- One of two supports that hang a cooler and its fan from a cabinet roof. They also close the long sides of the air duct between cooler and roof.
- Datum: underside of the roof, at the middle of its length.
- Cooler: a flat, upright side face whose lower edge is 150 mm down. It has M8 threads at +327.5 and -427.5 mm along, each 83 and 127 mm down.
- Roof: 6.6 mm holes at ±190 and ±570 mm, 19 mm outboard of that face.
- Fan shroud: lies level with the cooler's lower edge. Its 6.6 mm holes are at +250 and -350 mm, also 19 mm outboard.
- The cooler's other side has the same holes directly opposite.
- Duct ends: foam strips 20 mm thick, centred at +327.5 and -427.5 mm along, fill the gap between the cooler's top, 60 mm down, and the roof. They reach from one support to the other.
- Screws enter from above the roof and from below the shroud, and must be tightened from there alone.
- Load: about 30 kg on each support.
- Room: 1,216 mm lengthwise, centred; 40 mm outboard.
- Warm, dusty air. 400 a year.

Roof, cooler and shroud each need a flat face, and the duct needs a wall. A channel gives all four from one strip of sheet. It is laser-cut from 3 mm S235, bent twice and powder-coated, so it needs no tool of its own.

The web is 150 mm high, from the roof down to the cooler's lower edge. It bolts flat against the cooler and shuts the gap above it. Both 32 mm flanges point outward, so their screws stay clear of the cooler.

At 1,200 mm long, the rail leaves 8 mm free at either end. Its outermost screws then sit near the folded ends of the roof, where the sheet is stiffest.

Each flange has 8.7 mm holes for pressed-in M6 nuts, so nobody has to hold a nut behind the screws. Both flanges carry the roof's pattern and the shroud's, and the web carries the cooler's holes twice, mirrored about its middle. Rolled over about its length, the same rail therefore fits the other side. The web's spare holes lie 23 and 67 mm down, where the foam strips and the cooler cover them.

The model, in build123d:

```python
"""Cooler rail. The origin lies on the cooler's side face, at the middle of the rail's length and 75 mm below the underside of the roof.
x points outboard, y along the rail and z up."""

from functools import cache
from itertools import pairwise
from build123d import *

CAB_Y = 1000
ROOF_Z = 1400
ROOF_T = 2
SCREW_IN = 18
COOLER_X, COOLER_Y, COOLER_Z = 630, 950, 1293
CORE_W = 600
CORE_L = 700
CORE_T = 90
TANK_D = 55
RAIL_L, RAIL_W, RAIL_T = 1200, 32, 3
RAIL_Z = COOLER_Z - CORE_T / 2
CLEAR = {4: 4.5, 5: 5.5, 6: 6.6, 8: 9, 10: 11, 12: 13.5, 16: 17.5}
CLINCH_HOLE = 8.7
X, Y, Z = Vector(1, 0, 0), Vector(0, 1, 0), Vector(0, 0, 1)
HOME, FLIP = Location(), Rot(180, 0, 0)


def at(origin, z=Z, x=None):
    """A place whose z axis, and x axis if given, point as named."""
    return Location(Plane(origin=origin, z_dir=z, x_dir=x or (Y if abs(z.X) > 0.99 else X - z * z.X)))


def raised(places, height):
    return [p * Pos(0, 0, height) for p in places]


def on(frames, places):
    return [f * p for f in frames for p in places]


def seen_from(frame, places):
    return on([frame.inverse()], places)


def grid(dx, dy, place=HOME):
    """The corners of a rectangle, or the ends of a line if one side is 0."""
    return [place * Pos(x, y) for x in sorted({-dx / 2, dx / 2}) for y in sorted({-dy / 2, dy / 2})]


COOLER = Pos(COOLER_X, COOLER_Y, COOLER_Z)
COOLER_TANKS = [COOLER * at((0, side * CORE_L / 2, 0), Y * side) for side in (-1, 1)]
TANK_HOLES = [at((side * CORE_W / 2, y, TANK_D / 2), X * side) for side in (-1, 1) for y in (-22, 22)]
COOLER_HOLES = on(COOLER_TANKS, TANK_HOLES)
RAILS = [Pos(COOLER_X + side * CORE_W / 2, CAB_Y, (RAIL_Z + ROOF_Z - ROOF_T) / 2) * Rot(0, 90 - 90 * side, 0) for side in (1, -1)]
RAIL_SPAN = CORE_W + 2 * SCREW_IN + 2
RAIL_HOLES = [p for span in (RAIL_L - 60, 380) for p in grid(RAIL_SPAN, span, Pos(COOLER_X, CAB_Y, ROOF_Z - ROOF_T))]
SHROUD_HOLES = grid(RAIL_SPAN, CORE_L - 100, Pos(COOLER_X, COOLER_Y, RAIL_Z) * FLIP)
CUT = Mode.SUBTRACT


def rod(d, start, end, *places, mode=Mode.ADD):
    """A cylinder along the z of each place."""
    with Locations(*raised(places or [HOME], (start + end) / 2)):
        Cylinder(d / 2, end - start, mode=mode)


def bore(d, start, end, *places):
    rod(d, start, end, *places, mode=CUT)


def pierce(d, *places):
    """Holes through the sheet that lies at each place."""
    bore(d, -8, 8, *places)


def bend_radius(t):
    return t if t < 6 else 1.25 * t


def folded(line, t, start, end, plane=Plane.XY):
    """Sheet folded along a line, with the metal on its left."""
    near = [Vector(p) for p in line]
    left = [Z.cross((b - a).normalized()) for a, b in pairwise(near)]
    far = [p + (m + n) * (t / (1 + m.dot(n))) for p, m, n in zip(near, [left[0], *left], [*left, left[-1]])]
    with BuildSketch(plane.offset(start)) as section:
        Polygon(*near, *far[::-1], align=None)
        for a, b, (m, n) in zip(near[1:], far[1:], pairwise(left)):
            outer, inner = (a, b) if m.cross(n).Z > 0 else (b, a)
            fillet(section.vertices().sort_by_distance(inner)[0], bend_radius(t))
            fillet(section.vertices().sort_by_distance(outer)[0], bend_radius(t) + t)
    extrude(section.sketch, end - start, dir=plane.z_dir)


@cache
def make_cooler_rail():
    half = (ROOF_Z - ROOF_T - RAIL_Z) / 2
    with BuildPart() as part:
        folded([(RAIL_W, half), (0, half), (0, -half), (RAIL_W, -half)], RAIL_T, -RAIL_L / 2, RAIL_L / 2, Plane.XZ)
        for rail in RAILS:  # drilled for either side
            pierce(CLINCH_HOLE, *seen_from(rail, RAIL_HOLES + SHROUD_HOLES))
            pierce(CLEAR[8], *seen_from(rail, COOLER_HOLES))
    return part.part


result = make_cooler_rail()
```
